Scraps of waste must not be sucked into a picker's air passage, which narrows to a 20 mm bore. Design a coarse strainer for the bore's lower mouth. From that mouth the bore runs up 22 mm to a square ledge, above which it widens to 25 mm. A soft cup surrounds the mouth: it is 29 mm wide inside there, opens out below, and ends in a lip 44 mm further down that folds upward on contact. Suction is about 0.15 bar and the flow should be hindered as little as possible. Operators take the strainer out by hand to clean it, many times, with wet grit about. 80 a year.

Cleaning by hand means no screws, so the strainer snaps in. I print it in PA12 powder: the cross holes and barbs would need a costly mould, which 80 pieces can't repay, and the nylon stands repeated bending.

Below the mouth sits a thimble, 26 mm wide and 12 mm deep. Its fifteen 6 mm holes open 424 mm², 1.35 times the bore's 314. Above it a skirt with 0.2 mm of play is slit into four legs, whose barbs catch the ledge by 0.6 mm. Snapping in strains the legs, which their curve makes 2.2 mm deep, by about 1.5 x 2.2 x 0.6/14² = 1 %. The barbs' backs slope at 45°, so a firm pull frees them. The legs narrow the bore to 17 mm, a loss I accept to keep them 1.3 mm thick.

CAD program (CadQuery, mm):

```python
"""Cup screen. A perforated thimble, open by 1.3 times the throat's area; its four legs snap over the fitting's ledge.
The barbs' backs slope at 45 degrees, so that it pulls out by hand."""

import cadquery as cq

THROAT_D = 20
LEDGE_Z = 6
NECK_L = 16
SCREEN_PLAY = 0.2
SCREEN_BARB = 0.6
SCREEN_SLIT = 6

r, floor = THROAT_D / 2, NECK_L + LEDGE_Z
skirt, barb, top = r - SCREEN_PLAY, r + SCREEN_BARB, floor + 3.5

screen = (
    cq.Workplane("XZ")
    .polyline([(0, -12), (r + 3, -12), (r + 3, 0), (skirt, 0), (skirt, floor), (barb, floor + barb - skirt), (barb, floor + 1.3), (r - 0.4, top),
               (r - 1.5, top), (r - 1.5, -2), (r + 1, -3), (r + 1, -10), (0, -10)])
    .close()
    .revolve(360, (0, 0, 0), (0, 1, 0))
)

slit = cq.Workplane("XY", origin=(0, 0, 9)).rect(2 * THROAT_D, SCREEN_SLIT).extrude(top - 9)
for angle in (0, 90):
    screen = screen.cut(slit.rotate((0, 0, 0), (0, 0, 1), angle))

side_hole = cq.Workplane("YZ", origin=(0, 0, -6.3)).circle(6 / 2).extrude(THROAT_D)
for angle in range(0, 360, 45):
    screen = screen.cut(side_hole.rotate((0, 0, 0), (0, 0, 1), angle))

base = cq.Workplane("XY", origin=(0, 0, -12))
screen = screen.cut(base.circle(6 / 2).extrude(2))
screen = screen.cut(base.polarArray(7.4, 0, 360, 6).circle(6 / 2).extrude(2))

result = screen
```
